An electronics box hangs beside a mast from a roof above it. The box is screwed to the roof, and a cross screw keeps the roof from turning on the mast. This part is the shelf underneath, which ties the box's lower end to the mast so that it cannot swing or twist.

Work from the mast's axis and the box's underside, z = 0; x forward, y to port. The mast, 21.3 mm across, runs straight through. The box spans x 15.8 to 132 and y -4.5 to 85.5. Two blind holes for 2.9 mm tapping screws, 9.5 mm deep, open downward at x 33, y 18.5 and 62.5. From x 45 forward the box is a lid, which must slide off toward the bow.

Waves may put 1 N m between box and mast. Below there is free air. Sun and spray; ten a year.

Sunlight decides the material, ASA. The part prints with its flat top on the bed and its webs upward, so it needs no support.

A 4 mm plate, 153 x 125 mm, lies under the whole box. Every rim points down, so nothing stands in the lid's way. The mast passes through a corner boss with a 21.7 mm bore, 44 mm long; 1 N m over that length is 23 N on the mast. That holds against tilting; the round bore could turn on the mast, and the pinned roof prevents it through the box. The rims beside the boss start at its full depth and run out to 10 mm, following the bending.

Only the fixed part of the box is screwed down. Under each screw a 9 mm boss thickens the plate to 5.6 mm, so a 13 mm screw bites 7.4 mm and does not reach the bottom of its hole.

The model, in build123d:

```python
"""Lower bracket."""

from build123d import *

CLEAR = {2: 2.4, 2.2: 2.5, 2.9: 3.4, 3: 3.4, 4: 4.5, 4.2: 4.5, 5: 5.5, 10: 10.2}
MAST_D = 21.3
SOCKET_D = MAST_D + 0.4
HEAD_BOSS = 15
HEAD_T = 4
HEAD_RIM = 10
HEAD_DEPTH = 44
LOWER = dict(x=138, y=110, knee_x=(72, 15), knee_y=(58, 17))
BOX_Y = 40.5
BOX_SCREW_X = 33
BOX_SCREW_PITCH = 44
BOX_SEAT = HEAD_T + 1.6
UP = (Align.CENTER, Align.CENTER, Align.MIN)
Z = Vector(0, 0, 1)


def outline(corners, plane=Plane.XY):
    """A sketch through corners (u, v), or (u, v, radius) where they are rounded."""
    points = [c[:2] for c in corners]
    if sum(a[0] * b[1] - a[1] * b[0] for a, b in zip(points, points[1:] + points[:1])) < 0:
        points.reverse()
    with BuildSketch(plane) as sketch:
        Polygon(*points, align=None)
        for u, v, radius in (c for c in corners if len(c) == 3):
            fillet(sketch.vertices().sort_by_distance((u, v, 0))[0], radius)
    return sketch.sketch


def bosses(places, along, d, length, mode=Mode.ADD):
    with Locations(*[Plane(p, z_dir=along) for p in places]):
        Cylinder(d / 2, length, align=UP, mode=mode)


def holes(places, along, d, depth):
    bosses(places, along, d, depth, Mode.SUBTRACT)


def on(z, places):
    return [(u, v, z) for u, v in places]


BOX_SCREWS = [(BOX_SCREW_X, BOX_Y + s * BOX_SCREW_PITCH / 2) for s in (-1, 1)]


def head_bracket(size):
    """A rimmed plate, top at z = 0, whose two near rims deepen into webs toward the boss at its corner."""
    def plan(inset):
        lo, x, y = inset - HEAD_BOSS, size["x"] - inset, size["y"] - inset
        return outline([(lo, lo, 12 - inset), (x, lo, 5 - inset), (x, y, 5 - inset), (lo, y, 5 - inset)])

    with BuildPart() as part:
        extrude(plan(0), -HEAD_DEPTH)
        chamfer(part.faces().sort_by(Axis.Z)[-1].edges(), 0.8)
        extrude(Pos(0, 0, -HEAD_T) * plan(HEAD_T), -HEAD_DEPTH, mode=Mode.SUBTRACT)
        extrude(Pos(0, 0, -HEAD_T) * outline([(-12, -12, 9), (HEAD_BOSS, -12), (HEAD_BOSS, HEAD_BOSS, 8), (-12, HEAD_BOSS)]), HEAD_T - HEAD_DEPTH)
        for plane, end, (knee, drop) in ((Plane.XZ, size["x"], size["knee_x"]), (Plane.YZ, size["y"], size["knee_y"])):
            sweep_line = [(0, -HEAD_DEPTH), (19, -HEAD_DEPTH, 18), (knee, -drop, 110), (end - 6, -HEAD_RIM), (end + 1, -HEAD_RIM)]
            extrude(outline(sweep_line + [(end + 1, -HEAD_DEPTH - 1), (0, -HEAD_DEPTH - 1)], plane), 200, both=True, mode=Mode.SUBTRACT)
    return part.part


with BuildPart() as part:
    add(head_bracket(LOWER))
    holes([(0, 0, 0)], -Z, SOCKET_D, HEAD_DEPTH)
    bosses(on(-1, BOX_SCREWS), -Z, 9, BOX_SEAT - 1)
    holes(on(0, BOX_SCREWS), -Z, CLEAR[2.9], BOX_SEAT)

result = part.part
```
